A rubber track returns over the top of its frame in a free run of 936 mm. The belt weighs 7.8 kg per metre and carries about 2 kN of tension, so it sags some 4 mm and flaps when slack. Design the support at mid-run.

- Datum: the frame's flat roof, on the track's centre line.
- The belt's inner face runs 63 mm above the roof.
- Two rows of guide horns hang 18 mm down from it. Their inner flanks are 14 mm from the centre line.
- Between the rows the belt has pockets 42 mm long at a pitch of 72 mm.
- The belt moves both ways at 15 m/min, wet and gritty.
- 120 a year.

A roller here would need bearings and seals for a load of about 70 N, the weight of the run. A plain plate on edge is enough, laser-cut from 10 mm S235 and welded to the roof.

At 10 mm thick it passes between the horns with 9 mm free on each side. It is 62 mm high, 1 mm below a perfectly straight belt. At 2 kN the belt would sag 4 mm, so it rests on the plate and rubs on it as it runs.

The top must not drop into the pockets. After its 40 mm corner radii it is still flat for about 96 mm, more than twice a pocket's length. The same radii lead the belt on in either direction. The foot spreads to 220 mm, which gives a long weld against the belt's drag.

CAD program (build123d, mm):

```python
"""Track skid, drawn lying flat: x runs along the track, y up from the roof, and the track's centre line is at z = 5."""

from build123d import *

WHEEL_R = 140
TRACK_R = 160
LUG_H = 18
WHEEL_Z = TRACK_R + LUG_H
BEAM_TOP = 255


def outline(*points, plane=Plane.XY):
    """A closed outline through points (x, y) or (x, y, corner radius)."""
    area = sum(a[0] * b[1] - a[1] * b[0] for a, b in zip(points, points[1:] + points[:1]))
    with BuildSketch(plane) as sketch:
        Polygon(*[p[:2] for p in points[::1 if area > 0 else -1]], align=None)
        for x, y, radius in (p for p in points if len(p) == 3):
            fillet(sketch.vertices().sort_by_distance((x, y, 0))[0], radius)
    return sketch.sketch


high = WHEEL_Z + WHEEL_R - BEAM_TOP - 1
with BuildPart() as part:
    extrude(outline((-110, 0), (110, 0), (70, high, 40), (-70, high, 40)), 10)

result = part.part
```
